We need the bottom rail at each end of a machine frame, between the rear post and the portal post. Measure x forward from the rear post's face, y inward from the frame's outer face, z from the floor.

- The portal post's face is at x 512. Both posts are 40 deep in y.
- A stud stands on the rail at z 95, x 340 to 380, and a cross rail meets its inner face there. The undersides of the rail and the rear post are at z 55; the portal post runs on down to z 31.
- A levelling-foot boss, 24.9 across, passes upright at x 88, y 20.
- A caster pad, 10 thick, covers x 0 to 66 flush with the outer face, and runs on upward.
- An end panel has M4 screws at x 171 and 360, z 75.

A foot may carry 3 kN. A caster may carry 3 kN, up to 105 outside the frame as it swivels. The other end uses the same piece turned over: 80 a year, in a cleanroom.

The caster twists this rail: 3 kN at 125 mm from its middle is 375 N m. A closed section suits that, so I saw a 40 × 40 × 3 tube of S235 to 512 mm and weld it between the posts. The twist gives about 46 MPa in the closed tube.

The foot boss goes through a 25 mm hole in both the top and bottom walls, so it can be welded at each. With hinged ends, 3 kN at the foot bends the rail by 219 N m. The holed section, about 2,250 mm³, then sees 97 MPa, well under 235.

For the caster pad the outer side is notched 66 long and 10 deep over the full height. The pad closes the section again when it is welded in. Between notch and foot hole 11.7 mm of wall remain.

The two panel screws are tapped M4 straight into the 3 mm wall, at mid height, so that they still fit when the rail is turned over. It is powder coated with the frame.

The model, in OpenSCAD:

```openscad
// Rear foot rail, drawn where it lies in the machine: the rear post's face is x = -618,
// the frame's outer face is y = -788, and z = 0 is the floor.

$fn = 96;

TUBE = 40;
TUBE_WALL = 3;
TUBE_CORNER = 4.5;
END = 788;  // the frame's end faces
NEAR_Y = [-END, -END + TUBE];
REAR_X = [-658, -618];
MID_X = [-278, -238];
PORTAL_X = [-106, -6];
REAR_BAY_X = [REAR_X[1], PORTAL_X[0]];
BASE_Z = [55, 95];
CASTER_AT = -585;
FOOT_AT = -530;
CASTER_PAD = 10;
CASTER_PAD_WIDE = 66;
FOOT_BOSS = 25;
SHEET = 1.5;

CABINET_PANEL_SCREWS_AT = [mid(MID_X), -447];
SCREW = 4;
SCREW_LONG = 8;
TAP_PAST = 3;

eps = 0.01;

function mid(span) = (span[0] + span[1]) / 2;
function size(span) = span[1] - span[0];
function grown(span, by) = [span[0] - by, span[1] + by];

// A rectangle with round corners.
module rounded(us, vs, corner) {
    translate([us[0], vs[0]])
        offset(r = corner)
            offset(delta = -corner)
                square([size(us), size(vs)]);
}

// A bar along x, over the span.
module slab(xs, ys, zs, corner) {
    translate([xs[0], 0, 0])
        rotate([90, 0, 90])
            linear_extrude(size(xs))
                rounded(ys, zs, corner);
}

module tube(xs, ys, zs) {
    difference() {
        slab(xs, ys, zs, TUBE_CORNER);
        slab(grown(xs, eps), grown(ys, -TUBE_WALL), grown(zs, -TUBE_WALL), TUBE_CORNER - TUBE_WALL);
    }
}

// Tapped holes through the outer wall, for the cabinet panel's screws.
module tap() {
    for (x = CABINET_PANEL_SCREWS_AT)
        translate([x, -END - eps, mid(BASE_Z)])
            rotate([-90, 0, 0])
                cylinder(d = SCREW, h = SCREW_LONG - SHEET + TAP_PAST + eps);
}

module foot_bore() {
    translate([FOOT_AT, mid(NEAR_Y), BASE_Z[0] - eps])
        cylinder(d = FOOT_BOSS, h = size(BASE_Z) + 2 * eps);
}

module caster_notch() {
    translate([REAR_BAY_X[0] - eps, -END - eps, BASE_Z[0] - eps])
        cube([CASTER_AT + CASTER_PAD_WIDE / 2 - REAR_BAY_X[0] + eps, CASTER_PAD + eps, size(BASE_Z) + 2 * eps]);
}

difference() {
    tube(REAR_BAY_X, NEAR_Y, BASE_Z);
    tap();
    foot_bore();
    caster_notch();
}
```
